Datum: end face of a 6 mm piston at its zero position; x toward the air inlet.
- Seals output air against the piston and lets it move with almost no friction.
- Piston: edge rounded to 1 mm, travel −2.25 to +4.25 mm.
- Cylinder round it: 9.5 mm bore.
- Fixed cap inside the cylinder: a lip 8.4 mm across from x = 6 to 8, then a groove 7.5 mm across from x = 8 to 11. The seal is made here.
- Air at 50 kPa in normal use, 90 at most, on the inlet side.
- Effective area wanted: about 47 mm².
- Clean, dry air at room temperature. 100 a year.

A sliding seal would add drag, so this one rolls. It is a thin hat: crown on the piston, fold in the gap, skirt up the cylinder wall. The mean of 6 and 9.5 mm is 7.75, which gives 47 mm².

Soft silicone, 0.5 mm thick, leaves 0.75 mm between the two layers in the 1.75 mm gap. The fold starts 4 mm behind the crown. It moves half as far as the piston, so at the rear stop it is still 2.9 mm behind the crown and never reaches the rounded edge.

The bead is 1.25 mm thick in a 1 mm space, a squeeze of a fifth. Its 7 mm bore stretches over the lip and snaps into the groove. It is pressed in a two-part mould that parts at the bead's rim, and the soft bead strips off the core.

The part in CadQuery (millimetres):

```python
"""Piston membrane. Bead in the cap's groove, skirt in the barrel, fold, and crown on the piston. It is moulded as it lies at rest, and its fold rolls 0.6 mm before air comes. The brief's datum, the piston's end face at zero, lies at x = 70 here"""

import cadquery as cq

SLEEVE_L = 88
PISTON_D, CROWN_X, PISTON_NOSE = 6, 70, 1
MEMBRANE_T, MEMBRANE_FOLD_X, BEAD_BORE, BEAD_L = 0.5, 66, 7, 2
CAP_PILOT_L = 7
CAP_GROOVE_L = 3
BARREL_BORE = 9.5
BEAD_X = SLEEVE_L - CAP_PILOT_L - (CAP_GROOVE_L + BEAD_L) / 2

t, fold, rim = MEMBRANE_T, MEMBRANE_FOLD_X, BEAD_X + BEAD_L
outer, inner, bead = BARREL_BORE / 2, PISTON_D / 2, BEAD_BORE / 2
fold_tip, fold_r = fold - (outer - inner) / 2, (outer + inner) / 2

result = (
    cq.Workplane("XY")
    .moveTo(CROWN_X, 0)
    .lineTo(CROWN_X, inner - PISTON_NOSE)
    .tangentArcPoint((CROWN_X - PISTON_NOSE, inner), relative=False)
    .lineTo(fold, inner)
    .threePointArc((fold_tip, fold_r), (fold, outer))
    .lineTo(rim, outer)
    .lineTo(rim, bead)
    .lineTo(BEAD_X, bead)
    .lineTo(BEAD_X, outer - t)
    .lineTo(fold, outer - t)
    .threePointArc((fold_tip + t, fold_r), (fold, inner + t))
    .lineTo(CROWN_X - PISTON_NOSE, inner + t)
    .tangentArcPoint((CROWN_X + t, inner - PISTON_NOSE), relative=False)
    .lineTo(CROWN_X + t, 0)
    .close()
    .revolve(360, (0, 0, 0), (1, 0, 0))
)
```
